Inside a plasma source, a round TE111 resonator couples up to 300 W at 2.45 GHz into a gas tube on its axis. Design its body.

Datum: its centre, x along the axis, z up, in mm.

- Empty resonance 2.85 GHz; tube and jacket pull it down, and the plasma shifts it again.
- Each end is closed by a plate 80 square, with a spigot 69.9 in diameter and 1.5 long. The plate bears on a land 74 across. Four M4 screws at y ±34, z ±22 reach 8.5 into the body.
- On a flat face at y -40: a coaxial line of 14 bore enters at x 0, z 0. M4 screws reach 6 in, at x ±17, z ±12 (tuner), x 31, z ±12 (light detector), and x 52, z -12 and 30 (relay).
- The detector looks in at x 31, z 0.
- On top, at z 40: M4, 6 deep, at (x, y) 20, -27; -20, 27; 40, 27.
- One person lifts the source. Wall at about 70 C.
- Quantity: 150 a year.

The spigots call for a 70 mm bore, and the resonance then sets the length. The bore alone cuts off at 2.51 GHz, which leaves √(2.85² - 2.51²) = 1.35 GHz for the length: 150 / 1.35 = 111 mm between spigots. With 1.5 mm of spigot at each end, the body is 114 mm.

I mill it from 80 mm square 6061 bar. The flats take the tuner and the other units, and the corners hold the end screws, with 3.5 mm of metal between thread and bore. It weighs about 0.8 kg; stainless steel would weigh 2.3 kg. Wall current runs within √(1.6e-8 / (π x 2.45e9 x 1.26e-6)) = 1.3 µm of the surface, so 5 µm of silver carries it.

At z 12 the side wall is 40 - √(35² - 12²) = 7.1 mm thick. The threads there run through into the bore, but screws 6 mm deep stop short of it. The detector looks through a 3 mm hole, which cuts off at 176 / 3 = 59 GHz and lets hardly any power out.

CAD program (CadQuery, mm):

```python
"""Cavity."""

import cadquery as cq

PORT = 9.728
CORE = {3: 2.5, 4: 3.3, 6: 5, PORT: 8.8}
TAP_DEPTH = {3: 8, 4: 10, 6: 10, PORT: 10}
DRILL_DEPTH = {3: 10, 4: 12.5, 6: 13.5, PORT: 13}
BLOCK, CAVITY_D, CAVITY_L = 80, 70, 114
STACK_SCREWS = [(x, y) for x in (-34, 34) for y in (-22, 22)]
COAX_BORE = 14
SIDE_ROW = 12
TUNER_SCREWS = [(x, y) for x in (-17, 17) for y in (-SIDE_ROW, SIDE_ROW)]
DETECTOR_X, SIGHT_D = 31, 3
HOLDER_SCREWS = [(0, -SIDE_ROW), (0, SIDE_ROW)]
RELAY_X = 52
RELAY_Y = 9
RELAY_EARS = (-21, 21)
SIDE_TAPS = [*TUNER_SCREWS, *[(DETECTOR_X, y) for _, y in HOLDER_SCREWS], *[(RELAY_X, RELAY_Y + y) for y in RELAY_EARS]]
TOP_ROW = 27
THERMOSTAT_AT = (20, -TOP_ROW)
IGNITER_X = 10
IGNITER_EARS = (-30, 30)
TOP_TAPS = [THERMOSTAT_AT, *[(IGNITER_X + x, TOP_ROW) for x in IGNITER_EARS]]


def holes(body, face, places, d, depth):
    return body.copyWorkplane(face).pushPoints(places).hole(d, depth)


def tapped(body, face, places, size):
    body = holes(body, face, places, size, TAP_DEPTH[size])
    return holes(body, face, places, CORE[size], DRILL_DEPTH[size])


def facing(way, x):
    """A frame whose z points along x, forward (-1) or to the rear (1), with its y up."""
    return cq.Workplane(cq.Plane(origin=(x, 0, 0), xDir=(0, way, 0), normal=(way, 0, 0)))


side = cq.Workplane("XZ", origin=(0, -BLOCK / 2, 0))
top = cq.Workplane("XY", origin=(0, 0, BLOCK / 2))

cavity = cq.Workplane("YZ").rect(BLOCK, BLOCK).circle(CAVITY_D / 2).extrude(CAVITY_L / 2, both=True)
for way in (-1, 1):
    cavity = tapped(cavity, facing(way, way * CAVITY_L / 2), STACK_SCREWS, 4)
cavity = holes(cavity, side, [(0, 0)], COAX_BORE, BLOCK / 2)
cavity = holes(cavity, side, [(DETECTOR_X, 0)], SIGHT_D, BLOCK / 2)
cavity = tapped(cavity, side, SIDE_TAPS, 4)
cavity = tapped(cavity, top, TOP_TAPS, 4)

result = cavity
```
